- Fixed part of a small outrunner motor: it carries the bearings and the stator, and bolts to a drone's frame.
- Datum: mounting face, z = 0, on the motor axis.
- Mounting: four M2 on a 9 mm circle. Screw tips reach z = 2.0.
- The frame's seat has three pips 0.8 mm high, 90 degrees apart: arcs of 2.4 mm radius centred 6.3 mm from the axis. Three 0.8 mm leads leave on the fourth side.
- Two ball bearings, 1.5 x 4 x 2 mm, with outer faces at z = 0 and z = 6.8.
- Stator stack: bore 5.24 mm with a flat 2.37 mm from the axis, from z = 3.6 to 6.75. Its coils reach down to z = 2.8.
- Over the tube, the rotor's cap turns above z = 7.8.
- Torque 17 mN m and axial thrust 2 N at most.
- 8,000 a year.

Bearings and stator must share one axis, so tube and flange are one piece, turned from aluminium 7075, then milled, tapped and anodised. The alloy holds an M2 thread in the 2.3 mm flange.

The tube is 5.2 mm across. Both bearing seats are bored to 3.99 mm, a 0.01 mm press, and a 3.3 mm step between them keeps the bearings' centres 4.8 mm apart. The wall round a bearing is 0.6 mm. Both seats are plugged while the part is anodised: a coat 0.01 mm thick grows outward by about half of that, which would take 0.01 mm off each bore and double the press.

A flat 2.35 mm from the axis lines up the stator's teeth and takes their torque. It leaves 0.36 mm of wall, so I cut it no deeper. A 6 mm collar holds the stack at z = 3.6, which keeps the coils 0.8 mm above the screw tips.

Four 5 mm scallops in the 13 mm flange sit between the threads. Three fit over the seat's pips, with 0.1 mm of play, and the fourth lets the leads out.

The part in CadQuery (millimetres):

```python
"""Motor base."""

import cadquery as cq

M2 = 2
MOTOR_PCD = 9  # four M2 on a 9 mm circle
BASE_D, BASE_T, SCALLOP_D, SCALLOP_AT = 13, 2.3, 5, 6.3
TUBE_D, TUBE_TOP, COLLAR_D, STEP_D = 5.2, 6.8, 6, 3.3
TUBE_FLAT = 2.35  # from the axis: it lines up the sheets' teeth, and takes their torque
BEARING_D = 4
BEARING_W = 2
BEARING_GRIP = 0.01
STATOR_Z = 3.6
EDGE = 0.1  # lead-in on the motor's small parts

seat = (BEARING_D - BEARING_GRIP) / 2
base = (
    cq.Workplane("XZ")
    .polyline([
        (seat + EDGE, 0), (BASE_D / 2, 0), (BASE_D / 2, BASE_T), (COLLAR_D / 2, BASE_T), (COLLAR_D / 2, STATOR_Z), (TUBE_D / 2, STATOR_Z),
        (TUBE_D / 2, TUBE_TOP - EDGE), (TUBE_D / 2 - EDGE, TUBE_TOP), (seat + EDGE, TUBE_TOP), (seat, TUBE_TOP - EDGE), (seat, TUBE_TOP - BEARING_W),
        (STEP_D / 2, TUBE_TOP - BEARING_W), (STEP_D / 2, BEARING_W), (seat, BEARING_W), (seat, EDGE),
    ])
    .close()
    .revolve(360, (0, 0, 0), (0, 1, 0))
)
flat = (
    cq.Workplane("XY", origin=(-TUBE_FLAT - 1, 0, STATOR_Z))
    .box(1, TUBE_D, TUBE_TOP, centered=(False, True, False))
)
# the leads leave through the one at +x
scallops = cq.Workplane("XY").polarArray(SCALLOP_AT, 0, 360, 4).circle(SCALLOP_D / 2).extrude(BASE_T)
screws = cq.Workplane("XY").polarArray(MOTOR_PCD / 2, 45, 360, 4).circle(M2 / 2).extrude(BASE_T)

result = base.cut(flat).cut(scallops).cut(screws)
```
